Under the laces of a skate boot, the foot needs a pad that spreads the pressure of a 3 mm lace and closes the front opening of the soft liner, which is 36 mm wide and begins 65 mm in front of the boot's datum. Measured from that datum, at the underside of the sole, the liner's inside runs up the middle of the instep through these points (distance toward the heel, height): (-77, 47), (-37, 58), (-4, 70), (23, 84), (46, 120) and (41, 174) mm. The pad bends with the shin at every stride, gets damp, is faced with 0.8 mm cloth on both sides and is sewn to the liner at its toe end; 50,000 a year.

Pressure from a thin lace and bending at every stride both call for something soft, so this is foam. It is pressed to shape between a cavity and the front of a last, because a flat pad would crease where the instep turns up into the shin.

At 52 mm wide it reaches 8 mm under the liner on each side of the 36 mm opening, so no gap shows when the boot is laced. It starts 76 mm in front of the datum, 11 mm under the liner's toe, which gives the seam its overlap. From there it follows the instep up to a height of 184 mm and so covers the shin as well.

Along the middle, where the lace crosses and the instep is bony, the foam is about 5 mm thick toward the toe and about 9 mm where the instep turns up into the shin; on the shin it is about 7 mm. From that turn upward it thins toward the sides, where the liner lies on top of it. Its outer face leaves 0.8 mm for the cloth.

CAD program (FreeCAD, mm):

```python
"""Tongue."""

from math import copysign, cos, exp, hypot, radians, sin
import FreeCAD as App
import Part
from FreeCAD import Vector

DECK_FRONT = -122
LAST = {"swell": [(45, 45), (45, 45)], "rows": [  # middle and reach of the outer and inner swell
    (0, -123, -30, 150, 43, 42, 2.7, 2.9, -8, -8),
    (4, -125, -30, 154, 48.5, 47.5, 2.5, 2.8, -7, -7),
    (11, -126.5, -29, 157.5, 53, 51, 2.35, 2.7, -6, -5.5),
    (22, -126.5, -25, 160, 55.5, 52.5, 2.25, 2.65, -5.5, -3.5),
    (35, -120, -13, 161, 55, 52.5, 2.2, 2.6, -5, -1.5),
    (47, -101, 6, 160.5, 54, 52.5, 2.2, 2.5, -4.5, -0.5),
    (58, -68, 28, 159, 53.5, 52, 2.2, 2.35, -4, 0),
    (70, -32, 50, 156, 53.5, 52, 2.15, 2.2, -4, 0),
    (84, 2, 68, 152.5, 53, 52, 2.05, 2.05, -3.5, 0),
    (102, 28, 80, 149, 51.5, 51, 2, 1.95, -1.5, 0),
    (120, 36, 87, 150, 52.5, 52, 2, 1.95, 0, 0),
    (138, 34, 94, 156, 57, 57, 2, 2, 0, 0),
    (156, 33.5, 95, 159, 58, 58, 2, 2, 0, 0),
    (174, 31.5, 94, 161, 58.5, 58.5, 2, 2, 0, 0),
    (188, 29, 94, 163, 59.5, 59.5, 2, 2, 0, 0),
    (200, 26.5, 94, 165, 60.5, 60.5, 2, 2, 0, 0)]}
TOE_SKEW = 4  # the toe points to the inner side
WALL = 2.7
THROAT_Y = -62
PADDING = 7
ANKLE_PADDING = 14
CLOTH = 0.8
ANKLE = (146, 48)  # height and reach of the ankle padding
TONGUE_Y = THROAT_Y - 14
TONGUE_L = 143
TONGUE_TOP = 184
TONGUE_W, TONGUE_T, TONGUE_EDGE = 52, 8, 4.5  # it lies under the liner's sides and toe


def bump(at, middle, reach):
    return exp(-(((at - middle) / reach) ** 2))


def level(swells, turns, z, toe, wide, heel, outer, inner, toe_full, heel_full, outer_swell, inner_swell):
    """Points of the boot's outline at one height, at these angles from the heel toward the inner side."""
    for turn in turns:
        across, along = sin(radians(turn)), cos(radians(turn))
        end, full = (heel, heel_full) if along > 0 else (toe, toe_full)
        half, swell, place = (inner, inner_swell, swells[1]) if across > 0 else (outer, outer_swell, swells[0])
        y = wide + (end - wide) * abs(along) ** (2 / full)
        half += swell * bump(y, *place)
        skew = TOE_SKEW * (min(y, 0) / DECK_FRONT) ** 4
        yield Vector(skew + half * copysign(abs(across) ** (2 / full), across), y, z)


def inset_rows(form, inset=0, ankle=0, instep=0):
    """The rows less a wall, which may thicken round the ankle or over the instep."""
    rows = form["rows"]
    for k, (z, toe, wide, heel, outer, inner, *rest) in enumerate(rows):
        below, above = rows[max(k - 1, 0)], rows[min(k + 1, len(rows) - 1)]
        slant = [hypot(1, (b - a) / (above[0] - below[0])) for a, b in zip(below, above)]
        wall = inset + ankle * bump(z, *ANKLE)
        yield z, toe + (inset + instep) * slant[1], wide, heel - wall * slant[3], outer - wall * slant[4], inner - wall * slant[5], *rest


def last(form, inset=0, ankle=0, instep=0):
    """The smooth body through the rows."""
    turns = [k * 360 / 28 for k in range(28)]
    outlines = []
    for row in inset_rows(form, inset, ankle, instep):
        points = list(level(form["swell"], turns, *row))
        curve = Part.BSplineCurve()
        curve.interpolate(Points=points, PeriodicFlag=True, Parameters=[float(k) for k in range(29)])
        outlines.append(Part.Wire([curve.toShape()]))
    return Part.makeLoft(outlines, True, False, False, 8)


def tongue_layer(outside, inside, margin=0):
    """What lies between two depths (at the edges, added in the middle) under the liner's front."""
    outer, inner = (
        last(LAST, WALL + PADDING + depth, ankle=ANKLE_PADDING, instep=middle)
        for depth, middle in (outside, inside)
    )
    block = Part.makeBox(
        TONGUE_W + 2 * margin,
        TONGUE_L + 2 * margin,
        TONGUE_TOP - 20,
        Vector(-TONGUE_W / 2 - margin, TONGUE_Y - margin, 20),
    )
    return block.common(outer).cut(inner)


TONGUE_FACES = [(0, 0), (CLOTH, 0), (TONGUE_EDGE, TONGUE_T - TONGUE_EDGE), (TONGUE_EDGE + CLOTH, TONGUE_T - TONGUE_EDGE)]
margin = 0

result = tongue_layer(*TONGUE_FACES[1:3], margin)
Part.show(result)
```
